- The outer cloth of a cuff that pulls the thigh forward from behind, on a walking exoskeleton.
- Datum: the cuff's lower edge, heights upward.
- A plate in front of the thigh has two hooks, their edges 55 mm apart, each open over 22 mm of height, with its middle about 20 mm up.
- At each end a hook-tape strap, 20 mm wide, is sewn in over 30 mm between this cloth and a lining. It turns round a hook and comes back to cling to this cloth.
- A 2 mm foam lies between the two straps' roots.
- Fits thighs of 35 to 55 cm. On the slimmest, the band's own ends pass through the hooks.
- Pull on the thigh: up to about 10 N each stride. Sweat.
- 20,000 a year, sewn flat.

The straps have to grip anywhere along the outside, so the whole face is loop cloth, 1 mm thick. That saves sewing on separate patches.

Height is a compromise between the leg and the hooks. Behind the thigh I want width: 43 mm over the middle 150 mm keeps a 10 N pull from feeling like a cord. At the ends the cloth may be no higher than the hooks allow. It eases down to 20 mm, level with the straps, and stays so for the last 75 mm on each side. On a slim thigh those ends simply follow the straps round.

The length is about 414 mm. On a 48 cm thigh this stops 14 mm short of each hook, so a thicker leg draws on strap and a slimmer one on the narrow ends. The outline is cut flat on a steel-rule die, and its gentle curves are easy to sew along.

The part in build123d (millimetres):

```python
"""Thigh band."""

import math
from build123d import *

STRAP_W, STRAP_T, STRAP_Z, STRAP_LOOP_R = 20, 2, 20, 3.8
STRAP_LOOP, STRAP_ANGLE = (27.1, 9.5), 40  # where the strap turns round the hook, and the way it leaves
STRAP_SEWN = 30
BAND_FOAM_T, BAND_FACE_T, BAND_LINING_T, BAND_R, BAND_FROM = STRAP_T, 1, 0.5, 76, 14
BAND_TOP = [(0, 43), (0.36, 43), (0.64, STRAP_Z + STRAP_W / 2), (1, STRAP_Z + STRAP_W / 2)]  # share of the way from the back to the end, height
BAND_BOTTOM = [(0, 0), (0.36, 0), (0.64, STRAP_Z - STRAP_W / 2), (1, STRAP_Z - STRAP_W / 2)]


def sin(degrees):
    return math.sin(math.radians(degrees))


def cos(degrees):
    return math.cos(math.radians(degrees))


def tan(degrees):
    return math.tan(math.radians(degrees))


def polar(length, degrees):
    return Vector(length * cos(degrees), length * sin(degrees))


def bearing(way):
    return math.degrees(math.atan2(way.Y, way.X))


def meet(a, a_heading, b, b_heading):
    """Where two lines cross."""
    return a + polar((b - a).cross(polar(1, b_heading)).Z / sin(b_heading - a_heading), a_heading)


def eased(rows, share):
    """The height at that share of the way, on a gentle curve through the rows."""
    for (a, low), (b, high) in zip(rows, rows[1:]):
        if share <= b:
            return low + (high - low) * (1 - cos(180 * (share - a) / (b - a))) / 2
    return rows[-1][1]


class Course:
    """A line in plan: straights (a length) and arcs (radius, degrees; positive turns left)."""

    def __init__(self, start, heading, moves):
        self.start, self.heading, self.moves = start, heading, moves
        self.lengths = [m[0] * math.radians(abs(m[1])) if isinstance(m, tuple) else m for m in moves]
        self.length = sum(self.lengths)

    @classmethod
    def through(cls, corners, radii):
        """From the first corner to the last, with a radius at each one between."""
        ways = [b - a for a, b in zip(corners, corners[1:])]
        turns = [(bearing(b) - bearing(a) + 180) % 360 - 180 for a, b in zip(ways, ways[1:])]
        cuts = [0, *(r * tan(abs(turn) / 2) for r, turn in zip(radii, turns)), 0]
        moves = [ways[0].length - cuts[1]]
        for k, arc in enumerate(zip(radii, turns), 1):
            moves += [arc, ways[k].length - cuts[k] - cuts[k + 1]]
        return cls(corners[0], bearing(ways[0]), moves)

    def at(self, run, aside=0):
        """The point so far along and so far to the left, and the heading there."""
        point, heading = self.start, self.heading
        for move, length in zip(self.moves, self.lengths):
            step = min(run, length)
            if isinstance(move, tuple):
                turn = move[1] * step / length
                point, heading = point + polar(2 * move[0] * sin(abs(turn) / 2), heading + turn / 2), heading + turn
            else:
                point += polar(step, heading)
            run -= step
        return point + polar(aside, heading + 90), heading

    def edges(self, aside=0):
        edges, run = [], 0
        for move, length in zip(self.moves, self.lengths):
            a, middle, b = (self.at(run + length * share, aside)[0] for share in (0, 0.5, 1))
            edges.append(Edge.make_three_point_arc(a, middle, b) if isinstance(move, tuple) else Edge.make_line(a, b))
            run += length
        return edges

    def ribbon(self, right, left):
        """The face between two lines beside the course."""
        ends = [Edge.make_line(self.at(run, right)[0], self.at(run, left)[0]) for run in (0, self.length)]
        face = Face(Wire(self.edges(right) + self.edges(left) + ends))
        return face if face.normal_at().Z > 0 else -face

    def across(self, run):
        """The upright plane across the course: x to the left, y up."""
        point, heading = self.at(run)
        return Plane(point, x_dir=polar(1, heading + 90), z_dir=polar(1, heading))


def heights(course, run, bottom, top):
    share = abs(2 * run / course.length - 1)
    return eased(bottom, share), eased(top, share)


def stations(course, count=60):
    return [course.length * k / count for k in range(count + 1)]


def cut_to_heights(course, bottom, top, right, left):
    """All that lies between a soft band's lower and upper edge, a little beyond its faces."""
    wires = []
    for run in stations(course):
        low, high = heights(course, run, bottom, top)
        plane = course.across(run).offset({0: -1, course.length: 1}.get(run, 0))
        wires.append(Wire.make_polygon([plane.from_local_coords(p) for p in ((right - 1, low), (left + 1, low), (left + 1, high), (right - 1, high))]))
    return Solid.make_loft(wires)


def cuff_tangent():
    """Where the strap leaves its loop for the band, and how far it is from there to the band's circle."""
    line = Vector(*STRAP_LOOP) + polar(STRAP_LOOP_R, STRAP_ANGLE + 90)
    centre = meet(line + polar(BAND_R, STRAP_ANGLE + 90), STRAP_ANGLE, Vector(0, 0), 90)
    return line, (centre - line).dot(polar(1, STRAP_ANGLE))


def band_course(start):
    """Along the middle of the foam, from so far past one strap's loop to the same place before the other's."""
    line, run = cuff_tangent()
    point, heading = Course(line, STRAP_ANGLE, [run, (BAND_R, 180)]).at(start)
    straight = [run - start] if start < run else []
    return Course(point, heading, [*straight, (BAND_R, 360 - 2 * heading), *straight])


BAND_COURSE = band_course(BAND_FROM)
BAND_LAYERS = {  # each one's course, and its faces to the right and left of that
    "face": (BAND_COURSE, -BAND_FOAM_T / 2 - BAND_FACE_T, -BAND_FOAM_T / 2),
    "foam": (band_course(BAND_FROM + STRAP_SEWN), -BAND_FOAM_T / 2, BAND_FOAM_T / 2),
    "lining": (BAND_COURSE, BAND_FOAM_T / 2, BAND_FOAM_T / 2 + BAND_LINING_T)}


def band_edges(course):
    """The band's lower and upper edge, for a layer on this course."""
    return [[(share * BAND_COURSE.length / course.length, height) for share, height in edge] for edge in (BAND_BOTTOM, BAND_TOP)]


def band_layer(course, right, left):
    with BuildPart() as layer:
        extrude(Pos(0, 0, -1) * course.ribbon(right, left), BAND_TOP[0][1] + 2)
        add(cut_to_heights(course, *band_edges(course), right, left), mode=Mode.INTERSECT)
    return layer.part


result = band_layer(*BAND_LAYERS['face'])
```
